Totes and cartons are dragged onto a robot's carriage and ride on two of these, one at each arm. Datum: the ledge's top, the arm's inner face, and the arm's middle in length.

- Carries 150 N, sliding, sometimes on only 100 mm of length. Totes with an inset foot need support 75 mm in.
- Behind the arm's face, 21 mm are free at this height, as far as two toothed pinions. The arm's drive belt runs underneath, and its pulleys' flanges reach up to 4.5 mm below the top.
- Four posts, threaded M6, end 72.7 mm from the arm, 30 mm below the top, at ±120 and ±300 mm.
- A turning shaft, 18.3 mm over its corners, crosses 30 mm below the top, at −231.5 mm on one arm and +231.5 mm on the other.
- Holds a wiring duct, 20 × 40 × 380 mm, clear of loads, by two M4 screws at ±135 mm.
- A lead 5 mm thick passes through at the middle, 32 mm below the top, in a grommet for a 14 mm hole.
- Holds an energy chain's end with two M3 screws 23 mm apart, 111 mm from the arm and 47.7 mm below the top, at +210 mm on the one and −230 mm on the other.
- One design for both arms. 120 a year.

Loads scrape along the top for years and would wear through paint, so the ledge is bare stainless 304, 2.28 mm thick, laser-cut and folded.

A Z-section gives each job its own face. The top flange carries the load. It starts 80 mm in from the arm and runs on to 17 mm behind the arm's face, so no gap opens beside the load. The bend's outer radius takes 4.8 mm of this, so the flat top reaches 75.2 mm in, and bears the inset feet; with the web at 75 mm it would end 70.2 mm in, and miss their 75 mm by 4.8 mm. The web at its inner edge is 50 mm high and bolts to the four posts. These end 72.7 mm from the arm, so their designer is asked to make them 5 mm longer, to end at 77.7 mm. The lower flange points away from the arm and is the wiring duct's tray; the duct's top stays 7.7 mm below the load.

The worst case is 150 N at the arm's face, 77.7 mm from the web, over 100 mm of length: 150 × 77.7 / (100 × 2.28² / 6) = 135 MPa, against a yield of about 210 MPa.

To suit both arms, the web has a 24 mm shaft hole at each end, and the tray has two lugs, one for each position of the chain's end. A hole at the middle passes the leads. The ledge is 664 mm long, and its cut edges are brushed, since hands and cartons meet them.

CAD program (CadQuery, mm):

```python
"""Ledge."""

import cadquery as cq

GA13 = 2.28
EDGE_BREAK = 0.3  # brushed onto the cut edges of pieces that are too long for the tumbler
CLEAR = {3: 3.4, 4: 4.5, 5: 5.5, 6: 6.6, 8: 9, 10: 11}
SMALL_CHAIN_BOLTS = [(11.5, -6), (-11.5, -6)]
SMALL_CHAIN_Y = {1: 210, -1: 230}
LEDGE_WAY = 14
LEDGE_A, LEDGE_TOP, LEDGE_FOOT, LEDGE_HALF, LEDGE_T = (-109, -80, 17), 126, 76, 332, GA13  # tray's edge, web and back edge from the arm's face; top and foot; half the length; sheet. Past the web's bend, the top is flat from -75.2
LEDGE_POST_Y = (-300, -120, 120, 300)
LEDGE_TAB = (-118, 32)  # it carries the end of the arm's energy chain
WIRE_DUCT_BOLTS = (-135, 135)
WIRE_DUCT_A = -97
BOARD_H = 94
HEX_Y = -231.5
HEX_H = 96


def break_edges(sheet, t):
    """Chamfers both faces of a sheet, flat or folded, along its cuts."""
    cuts = [f for f in sheet.faces().vals() if f.Area() < f.outerWire().Length() * t / 2]
    rims = [edge for face in cuts for edge in face.Edges()]
    edges = [edge for edge in rims if sum(edge.isSame(other) for other in rims) == 1]
    return sheet.newObject(edges).chamfer(EDGE_BREAK)


LEDGE_HOLES = [(y, HEX_H) for y in LEDGE_POST_Y]
LEDGE_CHAIN_A, LEDGE_TAB_Y = LEDGE_TAB[0] + 1, [s * y for s, y in SMALL_CHAIN_Y.items()]  # a tab for each arm, so that both share the ledge
WIRE_DUCT_HOLES = [(WIRE_DUCT_A, y) for y in WIRE_DUCT_BOLTS]


def make_ledge():
    """The load slides on the top flange; the lower one is the wiring duct's tray.
    x = 0 is the arm's inner face, with the load toward -X; y = 0 is the arm's middle; the ledge's top lies at z = 126."""
    (tray, web, back), t = LEDGE_A, LEDGE_T
    inner = 2.5
    outer = inner + t
    ledge = (
        cq.Workplane("XZ")
        .moveTo(tray, LEDGE_FOOT)
        .lineTo(web - inner, LEDGE_FOOT)
        .tangentArcPoint((web + t, LEDGE_FOOT + outer), relative=False)
        .lineTo(web + t, LEDGE_TOP - outer)
        .tangentArcPoint((web + outer, LEDGE_TOP - t), relative=False)
        .lineTo(back, LEDGE_TOP - t)
        .lineTo(back, LEDGE_TOP)
        .lineTo(web + outer, LEDGE_TOP)
        .tangentArcPoint((web, LEDGE_TOP - outer), relative=False)
        .lineTo(web, LEDGE_FOOT + outer)
        .tangentArcPoint((web - inner, LEDGE_FOOT + t), relative=False)
        .lineTo(tray, LEDGE_FOOT + t)
        .close()
        .extrude(LEDGE_HALF, both=True)
    )

    tip, w = LEDGE_TAB
    tab = (
        cq.Workplane("XY", origin=(tip, 0, LEDGE_FOOT))
        .box(tray - tip, w, t, centered=(False, True, False))
        .edges("|Z and <X")
        .fillet(2)
    )
    for y in LEDGE_TAB_Y:
        ledge = ledge.union(tab.translate((0, y, 0)))

    ledge = break_edges(ledge, t)

    tray_holes = (
        cq.Workplane("XY", origin=(0, 0, LEDGE_FOOT))
        .pushPoints([(LEDGE_CHAIN_A - v, y + u) for y in LEDGE_TAB_Y for u, v in SMALL_CHAIN_BOLTS])
        .circle(3 / 2)
        .pushPoints(WIRE_DUCT_HOLES)
        .circle(CLEAR[4] / 2)
        .extrude(t)
    )
    web_holes = (
        cq.Workplane("YZ", origin=(web, 0, 0))
        .pushPoints(LEDGE_HOLES)
        .circle(CLEAR[6] / 2)
        .pushPoints([(y, HEX_H + 2) for y in (HEX_Y, -HEX_Y)])
        .circle(24 / 2)
        .pushPoints([(0, BOARD_H)])
        .circle(LEDGE_WAY / 2)  # for the leads
        .extrude(t)
    )
    return ledge.cut(tray_holes).cut(web_holes)


result = make_ledge()
```
